Inductive sensors tell a palletiser where its sliding plate is, and each needs a mount on the rail's inner face, a steel strip only 3 mm thick. Heights count from the rail's underside: the strip reaches from 4 to 60 mm, the sensor's active end must stand at 60 mm, and the plate's underside passes at 64 mm. The sensor is 52 mm long, 30 mm wide and 14 mm thick, with M4 x 20 screws 22 and 42 mm below its active end. Ribs under the plate sweep past 30 mm in front of the strip. The sensor weighs 40 g. With four on each machine, 240 are wanted a year.

Three millimetres of strip is too little thread for an M4 screw that may be undone often, so I weld on a pad and tap that. The screws are 20 mm long and the sensor takes 14, which leaves 6 mm in the thread. The pad is 8 mm thick, so the screws can't bottom.

Depth is the other limit. Pad and sensor together stand 22 mm off the strip and stay 8 mm clear of the ribs.

The pad is as wide as the sensor, 30 mm, and reaches from 10 to 46 mm up. The two threads are at 18 and 38 mm, each 8 mm from an end. It is sawn from mild steel flat bar, drilled and tapped; there is no load to speak of, and S235 welds directly to the rail.

The part in CadQuery (millimetres):

```python
"""Sensor pad."""

import cadquery as cq

GROOVE = (60, 72)
FLAT_SENSOR, FLAT_HOLES, SENSOR_PAD_T, SENSOR_PAD_Z = (52, 30, 14), (22, 42), 8, (10, 46)

holes = (
    cq.Workplane("XZ")
    .pushPoints([(0, GROOVE[0] - z) for z in FLAT_HOLES])
    .circle(4 / 2)
    .extrude(SENSOR_PAD_T, both=True)
)

part = (
    cq.Workplane("XY", origin=(0, 0, SENSOR_PAD_Z[0]))
    .box(FLAT_SENSOR[1], SENSOR_PAD_T, SENSOR_PAD_Z[1] - SENSOR_PAD_Z[0], centered=(True, True, False))
    .cut(holes)
)

result = part
```
